- Top cover of an indoor robot. Antennas, a circuit board and leads lie under it.
- Datum: centre of the aluminium plate that it covers, heights from the plate's top. The plate is 582 wide and 620 long with corner radius 62; don't stand out beyond it.
- Four pillars, 30 high with M4 threads: x ±160, at y -198 and 202.
- Door pivots are screwed in from above at x ±266.5, y -223 and 257. Each needs a 13 mm access hole, closed by a plug with a 16.5 head.
- The rear wall's flange reaches over the edge, 33 high.
- Radio must pass through. Drinks get put down on it; wiped daily.
- 200 a year.

Radio rules out metal, and a tray about 600 mm square at 200 a year suits vacuum forming better than a large injection mould. The sheet is ABS, 2.5 mm thick, formed over a raised tool, trimmed, drilled and painted.

The raised tool sets the inside, which matters here because the top rests on the pillars at 30. The outside is then 32.5 high, just under the rear flange. The skirt is trimmed 0.5 above the plate, so the four M4 screws pull the roof onto its pillars and not onto its rim. Their holes are 4.5.

The walls lean 4 degrees so that the roof comes off the tool, and the upper edge is rounded to 14, so the sheet doesn't thin there. More rounding would cost flat surface: the flat top ends about 276 from the centre line, and the plug heads over the door pivots reach 275.

CAD program (build123d, mm):

```python
"""Roof. Its origin lies over the plate's centre at the skirt's lower edge, 0.5 above the plate's top.

Screws and plugs are first placed in the robot's coordinates, where the plate's centre is at y -2 and its top at z 1243; ROOF_PLACE leads from one to the other.
"""

import math
from build123d import *

SIDES = (1, -1)
UP = (0, 0, 1)
BELOW = (Align.CENTER, Align.CENTER, Align.MAX)
CLEAR = {3: 3.4, 4: 4.5, 5: 5.5, 6: 6.6, 8: 9}  # clearance holes
ROOF_HALF = 291
REAR = 310
CASE_Z = 464
PAN_T = 2
BEAM = 30
FLOOR_T = 2
PAN_TOP = CASE_Z + PAN_T
FLOOR_Z = PAN_TOP + BEAM + FLOOR_T
FOOT_T = 6
CEILING_Z, CEILING_T, ROOF_Z, ROOF_T, ROOF_R, ROOF_EDGE_R, ROOF_DRAFT, ROOF_FRONT = 1240, 3, 1275.5, 2.5, 62, 14, 4, -312
LOFT_FLOOR = CEILING_Z + CEILING_T
PANEL_T = 1.5
PANEL_IN = REAR - PANEL_T
DOOR_X = 266.5
SEAM_Y = 15
LEAF_REACH = 240
FRONT_SEAT = PAN_TOP + FOOT_T
PIVOT_NUT = (12.7, 5.5)
PLUG_HOLE = 13


def at(x, y, z, way=UP, across=None):
    """A place whose own z points along way."""
    return Location(Plane((x, y, z), x_dir=across, z_dir=way))


def grid(dx, dy):
    return [(i * dx / 2, j * dy / 2) for i in SIDES for j in SIDES]


def level(z):
    return Plane.XY.offset(z)


def holes(places, d, depth=12):
    """Holes into the piece being built, along the shanks of the screws at these places."""
    with Locations(*places):
        Cylinder(d / 2, depth, align=BELOW, mode=Mode.SUBTRACT)


DOORS = [(s, way, FRONT_SEAT if way > 0 else FLOOR_Z) for way in SIDES for s in SIDES]
LEAVES = [at(s * DOOR_X, SEAM_Y - way * LEAF_REACH, 0, UP, (0, way, 0)) for s, way, _ in DOORS]
PIVOT_NUTS, PIVOT_SCREWS, ROOF_PLUGS = ([leaf * at(0, 0, z) for leaf in LEAVES] for z in (LOFT_FLOOR, LOFT_FLOOR + PIVOT_NUT[1], ROOF_Z))
ROOF_SCREWS = [at(x, y, ROOF_Z) for x, y in grid(320, 400)]
ROOF_Y, ROOF_PLAN = (PANEL_IN - 0.5 + ROOF_FRONT) / 2, (2 * ROOF_HALF, PANEL_IN - 0.5 - ROOF_FRONT)
ROOF_GAP = 0.5  # under the trimmed skirt
ROOF_H = ROOF_Z - LOFT_FLOOR - ROOF_GAP


def roof_form(less):
    """The roof's outside, less a wall."""
    lean = ROOF_H * math.tan(math.radians(ROOF_DRAFT))
    with BuildPart() as form:
        for z, margin in ((0, less), (ROOF_H - less, less + lean * (1 - less / ROOF_H))):
            with BuildSketch(level(z)):
                RectangleRounded(ROOF_PLAN[0] - 2 * margin, ROOF_PLAN[1] - 2 * margin, ROOF_R - margin)
        loft(ruled=True)
        fillet(form.edges().group_by(Axis.Z)[-1], ROOF_EDGE_R - less)
    return form.part


ROOF_PLACE = Pos(0, ROOF_Y, ROOF_Z - ROOF_H)

with BuildPart() as roof:
    add(roof_form(0))
    add(roof_form(ROOF_T), mode=Mode.SUBTRACT)
    holes([ROOF_PLACE.inverse() * screw for screw in ROOF_SCREWS], CLEAR[4])
    holes([ROOF_PLACE.inverse() * plug for plug in ROOF_PLUGS], PLUG_HOLE, 2 * ROOF_T)

result = roof.part
```
